A 22.5 kg drone battery sits in an open sheet tub; we need the cover that closes its top and both ends, 240 a year. It must keep rain out and come off for service.

Datum: x from mid-width, y outward from the aircraft's centre line, z up from the tub's underside, in mm. The tub is 228.2 wide, runs from y = 54.3 to 513.7 and is 260.7 high. Its side walls have M4 nuts at y = 60.5 and 507.5, z = 130.

The module slides in along y on two rails, 20 wide, at x = ±100 with their tops at z = 0. Two M6 latch screws at x = ±100, z = -17 hold its outer end, against bosses that end at y = 515.2. The inner end must also be located sideways between the rails.

The inner end carries a plug with a 56 x 26 nose at x = 0, z = 60 and M4 screws at x = ±38. It also takes two guide bushes of 13 at x = ±80, z = 60, and a snap-in vent for a 12 hole.

Top and both ends can be one folded strip, so there is no seam across the roof. I laser-cut it from 0.8 mm 5052, which folds without cracking, and bend it on a brake. No tooling is needed for 240 a year.

The two main bends have a 10 mm inside radius. Narrow laps, 15 mm deep, fold over the tub's sides with 0.1 mm of clearance each side. They take the M4 screws, and give a bead of non-setting sealant a face to lie on, so the hood still unscrews.

The outer face runs on to z = -28 as a tab, with two 7 mm holes for the latch screws. Its inner side meets the bosses at y = 515.2. The back has a tongue 179 mm wide that drops 12 mm between the rails, whose gap is 180, and so locates the inner end sideways. Openings for plug, guide bushes and vent are cut in the flat, so their positions come from one laser program.

CAD program (FreeCAD, mm):

```python
"""Battery hood. Face, top and back of a module. The face runs on as the latch tab, the back as a tongue between the rails.
A bead of non-setting butyl closes its laps, end seams and corners against rain, and lets it unscrew for service; the bead is left off"""

import math

import FreeCAD as App
import Part
from FreeCAD import Vector

BOTH = (-1, 1)
CROWN_HOLE = 12
PACK_W = 230
PACK_H = 263
PACK_FACE = 516
PACK_EDGE = 10
PACK_BACK = 52
HOOD_T = 0.8
HOOD_LAP = 15
PACK_RAIL = (20, 40)
PACK_RAIL_X = 100
LATCH_Z, LATCH_TAB = -17, 28
PACK_VENT = (80, 215)  # x, z on the module's back
LAP_SCREW_Y = (PACK_BACK + 8.5, PACK_FACE - 8.5)
LAP_SCREW_Z = 130
PLUG_Z = 60
PLUG_NOSE = (56, 26)
PLUG_SCREWS = 38
GUIDE_X = 80
GUIDE_BUSH = (13, 22, 1.5)
CLEARANCE = {3: 3.4, 4: 4.5, 5: 5.5, 6: 6.6, 8: 9}


def flange(start, end, out, up, leg, thick, radius):
    """A square bend and its leg. start and end lie on the inner face where the bend begins."""
    start, end, out, up = (Vector(*v) for v in (start, end, out, up))

    def point(x, y):
        return start + out * x + up * y

    def bend(r):
        mid = r * math.sqrt(0.5)
        return Part.Arc(point(0, radius - r), point(mid, radius - mid), point(r, radius)).toShape()

    outer, tip = radius + thick, radius + leg
    profile = Part.Wire([
        bend(radius),
        Part.LineSegment(point(radius, radius), point(radius, tip)).toShape(),
        Part.LineSegment(point(radius, tip), point(outer, tip)).toShape(),
        Part.LineSegment(point(outer, tip), point(outer, radius)).toShape(),
        bend(outer),
        Part.LineSegment(point(0, -thick), point(0, 0)).toShape(),
    ])
    return Part.Face(profile).extrude(end - start)


def plug_cutout(guide):
    width, height = PLUG_NOSE[0] + 0.6, PLUG_NOSE[1] + 0.6
    nose = Part.makeBox(width, 4, height, Vector(-width / 2, PACK_BACK - 2, PLUG_Z - height / 2))
    cutout = [nose.makeFillet(4, [e for e in nose.Edges if e.BoundBox.YLength > 1])]
    for x, radius in ((PLUG_SCREWS, CLEARANCE[4] / 2), (GUIDE_X, guide / 2 + 0.1)):
        for way in BOTH:
            cutout.append(Part.makeCylinder(radius, 4, Vector(way * x, PACK_BACK - 2, PLUG_Z), Vector(0, 1, 0)))
    return cutout


flat, roof = PACK_W / 2 - HOOD_T - 1, PACK_H - HOOD_T
reach, lap = PACK_EDGE + HOOD_T, HOOD_LAP - HOOD_T - 1
back, front, drop = PACK_BACK + reach, PACK_FACE - reach, PACK_H - reach

top = Part.makeBox(2 * flat - 2, front - back, HOOD_T, Vector(1 - flat, back, roof))
tongue = 2 * PACK_RAIL_X - PACK_RAIL[0] - 1
sheets = [
    flange((1 - flat, front, roof), (flat - 1, front, roof), (0, 1, 0), (0, 0, -1), drop + LATCH_TAB, HOOD_T, PACK_EDGE),
    flange((1 - flat, back, roof), (flat - 1, back, roof), (0, -1, 0), (0, 0, -1), drop - 0.5, HOOD_T, PACK_EDGE),
    Part.makeBox(tongue, HOOD_T, 13, Vector(-tongue / 2, PACK_BACK, -12)),
]
for way in BOTH:
    strip_x = way * (flat - 0.5) - 0.5
    sheets.append(Part.makeBox(1, front - back - 6, HOOD_T, Vector(strip_x, back + 3, roof)))
    sheets.append(flange((way * flat, back + 3, roof), (way * flat, front - 3, roof), (way, 0, 0), (0, 0, -1), lap, HOOD_T, 1))
    for y, inward in ((PACK_FACE - HOOD_T, -1), (PACK_BACK + HOOD_T, 1)):
        strip_y = y - inward * HOOD_T / 2 - HOOD_T / 2
        sheets.append(Part.makeBox(1, HOOD_T, drop - 12, Vector(strip_x, strip_y, 4)))
        sheets.append(flange((way * flat, y, 4), (way * flat, y, drop - 8), (way, 0, 0), (0, inward, 0), lap, HOOD_T, 1))
hood = top.multiFuse(sheets).removeSplitter()

holes = []
for way in BOTH:
    holes.append(Part.makeCylinder(3.5, 4, Vector(way * PACK_RAIL_X, PACK_FACE - 2, LATCH_Z), Vector(0, 1, 0)))
    for y in LAP_SCREW_Y:
        holes.append(Part.makeCylinder(CLEARANCE[4] / 2, 6, Vector(way * (PACK_W / 2 - 3), y, LAP_SCREW_Z), Vector(way, 0, 0)))
holes.append(Part.makeCylinder(CROWN_HOLE / 2, 4, Vector(PACK_VENT[0], PACK_BACK - 2, PACK_VENT[1]), Vector(0, 1, 0)))
holes += plug_cutout(GUIDE_BUSH[0])
for hole in holes:
    hood = hood.cut(hole)

result = hood
Part.show(result)
```
